Two pivots of a robot arm, at elbow and wrist, are each closed by a washer on the end of a shaft. One design has to serve both.

- Each shaft end has an M8 thread for a countersunk screw, tightened to about 12 kN. Nothing may stand proud at the wrist.
- Elbow: the washer presses on the inner ring of a ball bearing, 25 mm bore and 32 mm over that ring. The shaft ends 0.5 mm below the ring's face. The outer ring turns and must not be touched.
- Wrist: it lies in a recess 32 mm across and 6 mm deep, round a 17 mm shaft that ends 2 mm below the floor.
- Annual need: 600.

At the elbow the washer must cover the inner ring but stay inside its 32 mm, and the wrist's recess has the same diameter. An outside of 31 mm suits both. A thickness of 6 mm fills the recess flush.

The countersink is 18 mm across and 4.5 mm deep, which sinks the screw's head and leaves 1.5 mm of metal under the cone.

The elbow is the harder case, because there the washer bridges a 25 mm bore. The screw pulls at a mean radius of about 6.7 mm and the ring supports it from 12.5, so 12 kN tries to dish it. The stress peaks at the edge of the hole, which is why I take C45 and not mild steel.

It is turned and countersunk from bar, parted off, and faced on the side that bears.

The part in FreeCAD (millimetres):

```python
"""End washer."""

import FreeCAD as App
import Part
from FreeCAD import Vector

CLEAR = {3: 3.4, 4: 4.5, 5: 5.5, 6: 6.6, 8: 9, 10: 11, 12: 13.5, 14: 15.5, 16: 17.5}
END_WASHER = {"d": 32, "thick": 6, "screw": 8}


def half_section(*points):
    """Radii and heights, to be revolved about z."""
    corners = [Vector(r, 0, z) for r, z in points]
    return Part.Face(Part.makePolygon(corners + corners[:1]))


def turned(*points):
    return half_section(*points).revolve(Vector(0, 0, 0), Vector(0, 0, 1), 360)


def washer_section():
    """Takes an ISO 10642 M8 head flush."""
    r, hole, sink = END_WASHER["d"] / 2, CLEAR[END_WASHER["screw"]] / 2, 1.12 * END_WASHER["screw"]
    thick = END_WASHER["thick"]
    return [(hole, 0), (r - 0.5, 0), (r - 0.5, thick - 0.5), (r - 1, thick), (sink, thick), (hole, thick - sink + hole)]


result = turned(*washer_section())
Part.show(result)
```
